Forty a year are wanted of a part that holds a 40 mm loudspeaker against the inside of a robot's nose and closes off the air behind its cone. Distances run back from the seat on which the speaker's front lies. The speaker's rim is 40 mm in diameter and 3 mm thick; its basket narrows behind that to a 20 mm magnet, which ends at 12 mm. The shell's ring-shaped seat is 44 mm across. Two screw bosses stand 27 mm to each side of the centre; their faces are at 3 mm, with pilots 6 mm deep for 2.2 mm tapping screws. A lead 2.5 mm thick has to leave towards the rear. The speaker takes 3 W, indoors.

The box has to clamp the rim and enclose the cone's back, out of sight. That is a cup with a step inside and two ears, which sinters in one piece from black PA12 and needs no finish.

The cup is 44.4 mm across and reaches back to 20 mm, 8 mm past the magnet. Its side wall is 2.2 mm thick, or 1.9 mm round the speaker's rim, and its end 2 mm. At 3.5 mm depth the bore steps from 40.6 down to 37 mm, and this shoulder holds the speaker's rim on the seat through a ring of soft closed-cell foam, 40 mm outside, 37 mm inside and 1 mm thick. The cup's edge stays 0.3 mm off the seat, so it doesn't touch there before the ears meet their bosses. Behind the shoulder the bore opens to 40 mm again for more air.

Two ears, 2 mm thick, lie on the bosses at 3 mm, with 2.6 mm screw holes. They stop the box with the shoulder 0.5 mm behind the 3 mm rim, and the screws squeeze the foam to that. A shoulder level with the ears would only just reach the rim, with no squeeze left, and sintered faces that are 0.2 mm out could leave the speaker loose, to rattle and leak. With the foam, the same error makes the gap 0.3 to 0.7 mm, which a 1 mm ring still fills under pressure. A 3.5 mm hole in the end lets the lead out with little leakage.

CAD program (CadQuery, mm):

```python
"""Speaker box."""

import cadquery as cq

SPEAKER_D = 40
SPEAKER_RIM = 3
FOAM_GAP = 0.5  # between rim and shoulder; the screws squeeze a 1 mm ring of soft foam to this
SPEAKER_SCREWS = [(-27, 0), (27, 0)]
CLEAR = {2: 2.4, 2.2: 2.6, 2.5: 2.9, 3: 3.4, 4: 4.5, 5: 5.5}


def level(z):
    return cq.Workplane("XY").workplane(offset=z)


box = level(0.3).circle(SPEAKER_D / 2 + 2.2).extrude(20 - 0.3).faces(">Z").edges().chamfer(2)
ears = level(SPEAKER_RIM).slot2D(2 * SPEAKER_SCREWS[1][0] + 7, 7).extrude(2)
cavity = (
    cq.Workplane("XZ")
    .polyline([
        (0, 0),
        (SPEAKER_D / 2 + 0.3, 0),
        (SPEAKER_D / 2 + 0.3, SPEAKER_RIM + FOAM_GAP),
        (SPEAKER_D / 2 - 1.5, SPEAKER_RIM + FOAM_GAP),
        (SPEAKER_D / 2 - 1.5, 6),
        (SPEAKER_D / 2, 7.5),
        (SPEAKER_D / 2, 18 - 1),
        (SPEAKER_D / 2 - 1, 18),
        (0, 18),
    ])
    .close()
    .revolve(360, (0, 0, 0), (0, 1, 0))
)
screw_holes = level(SPEAKER_RIM).pushPoints(SPEAKER_SCREWS).circle(CLEAR[2.2] / 2).extrude(2)
top_hole = level(17).circle(3.5 / 2).extrude(3)

result = box.union(ears).cut(cavity).cut(screw_holes).cut(top_hole)
```
